The port rear thruster of an underwater drone must be tied to the body at a compound angle. Datum is the centre of the thruster's foot, a 20 x 10 mm face that looks into the body and 16.9 degrees upward. Seen from the thruster, its two M3 screws are 14.4 mm apart on a line that rises 25 degrees to the right, and a cable plug 8 mm across passes between them, 1.3 mm up and 0.6 mm left of the datum. The body offers a level seat 14.1 mm above the datum, with two upright 2.9 mm thread-forming screws, both 15 mm to the left, 11.1 and 22.6 mm further in. If the vehicle is lifted by this thruster, 100 N act upward 78 mm outside the datum. Salt water surrounds it. One thousand are needed yearly.

Two flat faces at an angle make a bent strip. A thousand a year don't pay for a die, so it is laser cut from 4 mm 5052-H32, which bends well and stands sea water, bent once through 107 degrees at a 5 mm inside radius, and hard anodised. The holes are drilled in a jig.

One leaf lies on the foot, with 3.4 mm screw holes and an 8.2 mm hole that just passes the plug; 1.5 mm of metal remains between them. The other leaf lies on the level seat. The bend is 31.5 mm wide, because the seat's screws stand well to one side, and the outline is trimmed where nothing is carried. That leaves 2.5 mm of flat beside one end of the bend and 2.8 mm beside the other. These edges lie about 9 mm from the bend's middle, and a press brake's die for this sheet needs 12 mm or more, so the blank keeps both corners until it is bent; they are milled off before anodising.

The weak place is the first seat screw. There 100 N on 89 mm make 8.9 N m, and the net section of 16.5 x 4 mm sees about 200 MPa, slightly over the metal's yield of about 190. It won't break, but it may take a set. A lift test decides whether the sheet becomes 5 mm.

The model, in build123d:

```python
"""Port rear mount. The origin is the centre of the thruster's foot; z points into the body, square to the foot, x up the foot's face and y to the right."""

import math
from build123d import *

CANT = 30  # of the four lifting thrusters
UPPER_AT, UPPER_STALK = (111, -17, 46.5), 32  # motor-side rim of the duct; stalk from straight down
FRONT_AT = (135.5, 64, 0.5)
REAR_AT, REAR_STALK = (75.5, -125, -29.5), 54.5  # stalk from straight inboard
SIDES = (1, -1)
CLEAR_D = 3.2
FOOT_X = 41
FOOT_SCREW = 7.2
FOOT_Z = 4
LEAD_HOLE = 8.2
LEAD_OFF = 1.4
MOUNT_T, MOUNT_BEND = 4, 5
MOUNT_TOPS = (22, 20, MOUNT_T)  # upper, front, rear


def sin(degrees):
    return math.sin(math.radians(degrees))


def cos(degrees):
    return math.cos(math.radians(degrees))


def tan(degrees):
    return math.tan(math.radians(degrees))


def outline(*runs, on=Plane.XZ):
    """A closed sketch through points. A list of three points is an arc, a longer one a smooth curve."""
    runs = [[on.from_local_coords(p) for p in (r if isinstance(r, list) else [r])] for r in runs]
    edges = []
    for run, after in zip(runs, runs[1:] + runs[:1]):
        if len(run) > 2:
            edges.append(Edge.make_three_point_arc(*run) if len(run) == 3 else Edge.make_spline(run))
        if (after[0] - run[-1]).length > 1e-6:
            edges.append(Edge.make_line(run[-1], after[0]))
    return Face(Wire(edges))


def thruster_planes(s):
    """Upper, front and rear thruster of one side: z from the motor to the cone, x along the stalk."""
    at = lambda p: (s * p[0], p[1], p[2])
    inboard = Vector(-s * cos(CANT), 0, sin(CANT))
    return [
        Plane(at(UPPER_AT), x_dir=(-s * sin(UPPER_STALK), 0, -cos(UPPER_STALK)), z_dir=(0, -1, 0)),
        Plane(at(FRONT_AT), x_dir=(-s * cos(CANT), 0, -sin(CANT)), z_dir=(-s * sin(CANT), 0, cos(CANT))),
        Plane(at(REAR_AT), x_dir=inboard * cos(REAR_STALK) + Vector(0, sin(REAR_STALK), 0), z_dir=(s * sin(CANT), 0, cos(CANT))),
    ]


def flange_plane(flange, t, r):
    """Where a flange's flat begins: x along it, z through the sheet."""
    way, angle = flange["way"], flange["angle"]
    up = math.copysign(1, angle)
    centre, reach = (t + r, t + r) if up > 0 else (-r, r)
    return Plane((flange["at"] + way * reach * sin(abs(angle)), 0, centre - up * reach * cos(angle)), x_dir=(way * cos(angle), 0, sin(angle)), z_dir=(-way * sin(angle), 0, cos(angle)))


def flat(points, holes):
    """A flat outline and its holes; a third number on a corner is its radius, a fourth on a hole draws it out along y."""
    face = outline(*[p[:2] for p in points], on=Plane.XY)
    for x, y, *r in points:
        if r:
            face = face.fillet_2d(r[0], [min(face.vertices(), key=lambda v: math.hypot(v.X - x, v.Y - y))])
    slotted = lambda x, y, d, long: outline(*[[(x + s * d / 2, y + s * long / 2), (x, y + s * (long + d) / 2), (x - s * d / 2, y + s * long / 2)] for s in SIDES], on=Plane.XY).outer_wire()
    return Face(face.outer_wire(), [slotted(x, y, d, *long) if long else Wire.make_circle(d / 2, Plane((x, y, 0))) for x, y, d, *long in holes])


def mount_plane(s, kind):
    """On the foot of the upper (0), front (1) or rear (2) thruster: z into the body, x uphill."""
    at = thruster_planes(s)[kind]
    return Plane(at.from_local_coords((FOOT_X, 0, FOOT_Z)), x_dir=Vector(0, 0, 1) - at.x_dir * at.x_dir.Z, z_dir=at.x_dir)


def mount_sheet(s, kind):
    """A strip from a thruster's foot, bent level to lie on a pedestal of a shell."""
    at, thruster = mount_plane(s, kind), thruster_planes(s)[kind]
    angle = math.degrees(math.acos(-at.z_dir.Z))
    setback = (MOUNT_T + MOUNT_BEND) * tan(angle / 2)
    top = (MOUNT_TOPS[kind] - at.origin.Z) / at.x_dir.Z - setback
    local = lambda y, z: tuple(at.to_local_coords(thruster.from_local_coords((FOOT_X, y, z))))[:2]
    holes = [(*local(y, FOOT_Z), 3.4) for y in (-FOOT_SCREW, FOOT_SCREW)]
    holes.append((*local(0, FOOT_Z + LEAD_OFF), LEAD_HOLE) if kind else (0, 0, LEAD_HOLE, 2 * LEAD_OFF))  # a slot, so that one upper mount serves both sides
    if kind < 2:
        low, span, long = (-11, -5.2)[kind], (-12, 12), 24.5
        base = [(low, -12, 2), (top, -12), (top, 12), (low, 12, 2)]
        leg, screws = [(0, -12), (long, -12, 3), (long, 12, 3), (0, 12)], [(4, 0, CLEAR_D), (long - 4, 0, CLEAR_D), (long / 2, 0, 4)]  # the last drains the pedestal
    else:
        out = math.copysign(1, s * at.y_dir.X)
        span = tuple(sorted((-10.5 * out, 21 * out)))
        base = [(-2.5, -10.5 * out, 2), (top, -10.5 * out), (top, 21 * out), (4, 21 * out, 2), (-7.5, 9.5 * out, 3), (-7.5, 2 * out, 3)]
        leg, screws = [(0, -10.5 * out), (2.5, -10.5 * out, 1), (4, out, 2), (20.5, 9.5 * out, 3), (20.5, 21 * out, 3), (0, 21 * out)], [(u, 15 * out, CLEAR_D) for u in (4.5, 16)]
    return base, holes, [dict(at=top, way=1, angle=angle, span=span, outline=leg, holes=screws)]


sheet = mount_sheet(-1, 2)
t = MOUNT_T
r = MOUNT_BEND

points, holes, flanges = sheet
with BuildPart() as piece:
    extrude(flat(points, holes), t, dir=(0, 0, 1))
    for f in flanges:
        at, way, (y0, y1) = flange_plane(f, t, r), f["way"], f["span"]
        hinge = Axis((f["at"], 0, t + r if f["angle"] > 0 else -r), (0, -way * math.copysign(1, f["angle"]), 0))
        revolve(outline((y0, 0), (y1, 0), (y1, t), (y0, t), on=Plane.YZ.offset(f["at"])), hinge, abs(f["angle"]))
        extrude(at * flat([(u, way * v, *c) for u, v, *c in f["outline"]], [(u, way * v, d) for u, v, d in f["holes"]]), t, dir=at.z_dir)

result = piece.part
```
